Background: a carriage runs along a welded beam on profile rails. The beam is a tube with an 8 mm wall and is too long to be milled. The rail lies on a 4 mm layer of cast resin, and this piece lies between resin and tube.

- Datum: the rail's left end. The piece starts there and ends at the end of the beam's tube, 2731 mm on.
- The rail is 45 mm wide. Its screw holes follow at 105 mm pitch, the first at 53 mm.
- Screws are M12 x 40; their heads sit 21 mm above the rail's underside.
- The resin needs a ledge of about 7 mm on each side of the rail.
- Two guide blocks, 600 mm apart, together press with 19 kN and push sideways with 16 kN.
- 80 a year.

The tube's 8 mm wall is too thin to hold M12 screws, and its surface is not straight. A welded-on bar gives both thread and a fair base for the resin.

Of each 40 mm screw, 21 pass the rail and 4 the resin, which leaves 15 mm. A bar 16 mm thick takes all of it, more than one diameter of thread. The width is 60 mm: 45 for the rail and 7.5 on each side for the resin's ledge and shoulder. The shoulder takes the sideways push.

Bright flat bar in S235 is enough, since the load passes straight through it. It is sawn to 2731 mm and welded on first. Only then are the 26 holes drilled and tapped through the rail, so that welding cannot pull them off their pitch. The drill goes on through the tube's 8 mm wall, to let the tap run out: if it stopped at the tube, the tap's lead would leave only about 13 mm of full thread, and the screws, which reach 15 mm deep, would jam before they held the rail. The resin's face stays unpainted, for grip.

The part in FreeCAD (millimetres):

```python
"""Left rail strip."""

import FreeCAD as App
import Part
from FreeCAD import Vector

CAP = 6
POST_X = (-6025, -2750, 2835, 6935)
BEAM_ENDS, SPLICE_GAP = (-6215, 7165), 2
BEAM_SPANS = [(BEAM_ENDS[0], POST_X[1] - SPLICE_GAP / 2), (POST_X[1] + SPLICE_GAP / 2, POST_X[2] - SPLICE_GAP / 2), (POST_X[2] + SPLICE_GAP / 2, BEAM_ENDS[1])]
RAIL_STRIP = (60, 16)
BIG_GUIDE_PITCH, BIG_GUIDE_HOLES, BIG_GUIDE_SCREW = 105, 35, 12  # ISO 12090 size 45
RAIL_COUNT, RAIL_MIDDLE = 3, 25
RAIL_LENGTH = BIG_GUIDE_PITCH * BIG_GUIDE_HOLES
RAIL_START = RAIL_MIDDLE - RAIL_COUNT * RAIL_LENGTH / 2


def rail_holes(pitch, count):
    return [(k + 0.5) * pitch for k in range(count)]


RAIL_STARTS = [RAIL_START + k * RAIL_LENGTH for k in range(RAIL_COUNT + 1)]


def strip_span(k, starts):
    """The part of a rail or rack that lies on beam length k."""
    return max(BEAM_SPANS[k][0] + CAP, round(starts[0])), min(BEAM_SPANS[k][1] - CAP, round(starts[-1]))


k = 0
section = RAIL_STRIP
starts = RAIL_STARTS
holes = rail_holes(BIG_GUIDE_PITCH, BIG_GUIDE_HOLES)
thread = BIG_GUIDE_SCREW

x0, x1 = strip_span(k, starts)
w, h = section
strip = Part.makeBox(w, h, x1 - x0, Vector(-w / 2, -h / 2, 0))
drills = [
    Part.makeCylinder(thread / 2, h, Vector(0, -h / 2, s + x - x0), Vector(0, 1, 0))
    for s in starts[:-1] for x in holes if x0 < s + x < x1
]

result = strip.cut(Part.makeCompound(drills))
Part.show(result)
```
